We need a seat for each corner of the feeder's deck, 800 a year. The deck is a flat plate on a rectangular ring of 45 mm slotted profile. It should rest at the four corners only and stay clear of the rails between them.

Measure from the ring's outer corner. Both rails have level tops and a 10.2 slot 22.5 in from their outer faces, which takes M6 or M8 nuts. One rail runs through to the corner and the other butts against it, 45 in; seen from outside, the through rail is on the left at two corners and on the right at the others, and one part should suit all four. The deck's M8 screw comes down 22.5 from both outer faces into the slot. Upright angles stand against the ring's outer faces, so nothing may project there.

The deck and all it carries weigh about 36 kg, and someone may press on it with 150 N. Take all of it on one seat: 36 x 9.81 + 150 = 503 N. The halls are dry.

A flat gusset does two jobs here: it gives the deck a seat and bridges the joint between the two rails. It is laser-cut from 5 mm 6061 sheet, countersunk and tumbled. 503 N is little for a plate that lies on the rails, so the screw heads set the thickness. An M6 countersunk head is 3.7 deep; in 3 mm sheet its countersink would cut right through and leave only a sharp edge under the head.

Each arm is 45 wide, like the rail, and 105 long. A slanting edge joins the arms across the inside corner, which stiffens the joint against racking. One M6 hole lies over each slot, 85 from the corner, so the butting rail is held 40 behind its end. A plain 9 mm hole at 22.5 from both faces lets the deck's M8 screw through to its nut.

The outline is symmetrical about the corner's diagonal, so the same pad fits whichever rail runs through. Its outer edges are flush with the ring.

The model, in CadQuery:

```python
"""Deck pad."""

import cadquery as cq

CLEAR = {3: 3.4, 4: 4.5, 5: 5.5, 6: 6.6, 8: 9, 10: 11, 12: 13.5}
SUNK_HEAD = 2.24  # ISO 10642: head over thread diameter
RAIL = 45
PAD_T = 5
GUSSET = 105
GUSSET_SCREW = 85
GUSSET_HOLES = (-GUSSET_SCREW, -RAIL / 2), (-RAIL / 2, -GUSSET_SCREW)

pad = (
    cq.Workplane("XY")
    .polyline([(0, 0), (-GUSSET, 0), (-GUSSET, -RAIL), (-RAIL, -GUSSET), (0, -GUSSET)])
    .close()
    .extrude(PAD_T)
    .faces(">Z")
    .workplane(origin=(0, 0, PAD_T))
    .pushPoints(GUSSET_HOLES)
    .cskHole(CLEAR[6], SUNK_HEAD * 6, 90)
    .pushPoints([(-RAIL / 2, -RAIL / 2)])
    .hole(CLEAR[8])
)

result = pad
```
